- Drives a plasma in a quartz tube from outside, at 13.56 MHz. 300 a year.
- Datum: the tube's axis; y runs rearward from the unit's front sealing face.
- Tube: 31 outside.
- Earthed metal in front: a face at y 19.5, dished to 14.5 inside radius 19. Earthed cap behind: y 44, radius 23.
- Connections: a circuit board with its rear face at y 105.8 and two 1.9 holes, 16.75 left and right of the axis and 22 below it. On the way both leads pass bushes with 2.0 bores, in line with those holes.
- Electrical: about 1.4 µH between its neighbours; 3.2 A in use, close to 1 kV peak at striking.
- The rear end is live and stays 3 from earthed metal; the front end is earthed and needs 1.
- It may reach 200 °C.

The board's holes and the bushes allow a wire of up to 1.9 mm, so I use 1.6 mm soft copper. At 13.56 MHz the current runs in the outer 0.02 mm, which is why the surface is silvered after bending.

The mean radius of 16.75 leaves 0.45 mm round the glass. It also equals the connections' offset, so with 7.5 turns the two ends finish on opposite sides, straight above their holes. Each then drops 22 mm and runs back through its bush, with bends of 5 mm radius, and stands 1.5 mm out of the board for soldering.

At a pitch of 2.4 the winding is 18 mm long, with 0.8 between turns. In free space that gives about 1.9 µH; the earthed faces close by should bring it to about 1.4, which needs measuring. The live end stands 3.7 mm from the rear cap and the earthed one 1.2 from the front face.

One length of wire makes it all, with no joint inside the hot zone.

The part in build123d (millimetres):

```python
"""RF coil. The origin is on the tube's axis at the winding's front end, 21.5 behind the unit's front sealing face; z runs rearward, y upward."""

from math import pi
from build123d import *

BLOCK_Y = 75  # front of the mounting block
BLOCK_T = 16
BOX_Y = BLOCK_Y + BLOCK_T
COIL_WIRE, COIL_R = 1.6, 16.75
COIL_PITCH, COIL_TURNS, COIL_MIDDLE_Y = 2.4, 7.5, 30.5
COIL_Y = COIL_MIDDLE_Y - COIL_PITCH * COIL_TURNS / 2
LEAD_DROP, LEAD_BEND = 22, 5
SHEET_T = 1.21
BOARD_T = 1.6
MATCH_POST_L = 12
MATCH_Y = BOX_Y + SHEET_T + MATCH_POST_L
COIL_END = MATCH_Y + BOARD_T + 1.5 - COIL_Y

slope = COIL_PITCH / (2 * pi * COIL_R)
with BuildPart() as coil:
    with BuildLine() as path:
        turns = Helix(COIL_PITCH, COIL_PITCH * COIL_TURNS, COIL_R, mode=Mode.PRIVATE).edge()
        halves = round(2 * COIL_TURNS)
        add([turns.trim(k / halves, (k + 1) / halves) for k in range(halves)])
        for start, way in ((turns @ 0, -1), (turns @ 1, 1)):  # both ends drop, then run back to the match board
            square = start + Vector(0, -LEAD_BEND, 0)
            Spline(start, square, tangents=[(0, -1, way * slope), (0, -1, 0)])
            FilletPolyline(square, (start.X, -LEAD_DROP, start.Z), (start.X, -LEAD_DROP, COIL_END), radius=LEAD_BEND)
    with BuildSketch(Plane((COIL_R, -LEAD_DROP, COIL_END))):
        Circle(COIL_WIRE / 2)
    sweep(path=path.wire())

result = coil.part
```
